Two bare copper bars share out a drone's battery current: 51.8 V, up to 560 A for seconds. A dropped tool or a drip across them would start a fire. Cover them, and keep them apart.

Datum: the tray's top, midway between the bars, on the aircraft's centreline; x to the tail, y across.

- Bars: 15 wide, 150 long, centred at x = ±12, from z = 10 to 15.
- The tallest screw heads reach z = 27.4.
- One copper strap crosses between the bars at y = 15 to 33, its top at z = 23.
- The battery socket stands in front, 80 mm wide, and reaches back to x = -18. It is taller than the bars.
- Cables leave the bars' ends sideways, half of them aslant to the front and rear, below z = 22.
- A thin lead crosses beneath both bars, its top at z = 5.8.
- Two fixing holes for M4 are at x = 2, y = ±84.

400 a year.

Next to this much current the plastic must insulate and put itself out, so I take flame-retardant PC-ABS. Roof, barrier and pillars come out of one mould, with draft and 2 mm walls; those of the pillars are 1.7 mm.

The roof covers 63 × 184 mm. Its underside is at z = 31, 3.6 mm above the tallest screw. The skirts stop at z = 24, so the cables pass below them.

A barrier hangs between the bars down to z = 7, which is 3 mm below their undersides and 1.2 mm above the lead that crosses there. Where the strap crosses, it steps up to z = 24 and clears the copper by 1 mm.

The front is notched round the socket, 82 mm wide, with 1 mm to spare. A raised lip, 2 mm high, borders the notch and leads drips past the socket.

Two hollow pillars stand on the tray. Their M4 screws sit deep inside, on 2.5 mm floors, beyond the bars' ends.

CAD program (CadQuery, mm):

```python
"""Bar hood. A roof over the bus bars, with a barrier between them and a lip that leads drips past the socket.
Its coordinates are the aircraft frame's: the brief's datum lies at x = 286, y = 0, z = 29."""

import cadquery as cq

HINGE_X = 260
CLEAR = {3: 3.4, 4: 4.5, 5: 5.5, 6: 6.6}  # clearance holes
BUTTON_HEAD = {3: (5.7, 1.65, 2), 4: (7.6, 2.2, 2.5)}  # ISO 7380: head, height, key
FORK_BOLT = (28, 19)  # the first is how far the hood's screws lie behind HINGE_X
MEMBER_H = 54
MEMBER_X = (HINGE_X - FORK_BOLT[0], HINGE_X + FORK_BOLT[0])
HOOD_Y = 84
TRAY_T = 2
TRAY_Z = MEMBER_H / 2 + TRAY_T
SIDES = (-1, 1)
BAR_X = (274, 298)
BAR_FEED = 24
HOOD_X, HOOD_W, HOOD_Z, HOOD_WALL, HOOD_NOTCH, HOOD_PILLAR = (250, 313), 184, (36, 53, 62), 2, (269, 41), (12.5, 2.5)  # over the bus bars: its barrier's foot, its skirts', its top


def prism(x, length, width, start, end, radius, taper):
    """Extrudes a rounded rectangle, centred on (x, 0), from one height up to another."""
    profile = cq.Sketch().rect(length, width).vertices().fillet(radius)
    return cq.Workplane("XY", origin=(x, 0, start)).placeSketch(profile).extrude(end - start, taper=taper)


def posts(places, z, d, length, end_d):
    """Tapered posts that start at places, at height z, and run upward."""
    post = cq.Solid.makeCone(d / 2, end_d / 2, length)
    return cq.Workplane("XY", origin=(0, 0, z)).pushPoints(places).eachpoint(lambda loc: post.moved(loc), True)


HOOD_SCREWS = [(MEMBER_X[1], side * HOOD_Y) for side in SIDES]


def hood_shell(inset):
    (front, back), (_, skirt, top) = HOOD_X, HOOD_Z
    return prism((front + back) / 2, back - front - 2 * inset, HOOD_W - 2 * inset, skirt, top - inset, 6 - inset, 1)


def hood_openings():
    """The notch round the socket, and the wells of the two screws."""
    (notch, side), (pillar, floor), (_, skirt, top) = HOOD_NOTCH, HOOD_PILLAR, HOOD_Z
    socket = prism(notch - side, 2 * side, 2 * side, skirt, top + 2 * HOOD_WALL, 2, -1)
    wells = posts(HOOD_SCREWS, TRAY_Z + floor, BUTTON_HEAD[4][0] + 0.5, top - TRAY_Z, pillar - 3.2)
    return socket.union(wells)


(front, _), (low, skirt, top), t, (notch, side), (pillar, floor), middle = HOOD_X, HOOD_Z, HOOD_WALL, HOOD_NOTCH, HOOD_PILLAR, sum(BAR_X) / 2
barrier = [(-HOOD_Y, low), (BAR_FEED - 11, low), (BAR_FEED - 10, skirt), (BAR_FEED + 10, skirt), (BAR_FEED + 11, low), (HOOD_Y, low), (HOOD_Y, top), (-HOOD_Y, top)]  # it steps over the far strap

blade = (
    cq.Workplane(cq.Plane((middle, 0, top - t / 2), (1, 0, 0), (0, 0, -1)))
    .rect(t, HOOD_W)
    .extrude(top - t / 2 - low, taper=0.6)
)
hood = (
    cq.Workplane("YZ", origin=(middle, 0, 0))
    .polyline(barrier)
    .close()
    .extrude(t, both=True)
    .intersect(blade)
    .union(hood_shell(0).cut(hood_shell(t)))
    .union(prism((front + notch) / 2 + t, notch - front, 2 * (side + t), top, top + t, 2, 5))
    .union(posts(HOOD_SCREWS, TRAY_Z, pillar - 1, top - t / 2 - TRAY_Z, pillar))
    .cut(hood_openings())
    .cut(cq.Workplane("XY", origin=(0, 0, TRAY_Z)).pushPoints(HOOD_SCREWS).circle(CLEAR[4] / 2).extrude(floor))
)

result = hood
```
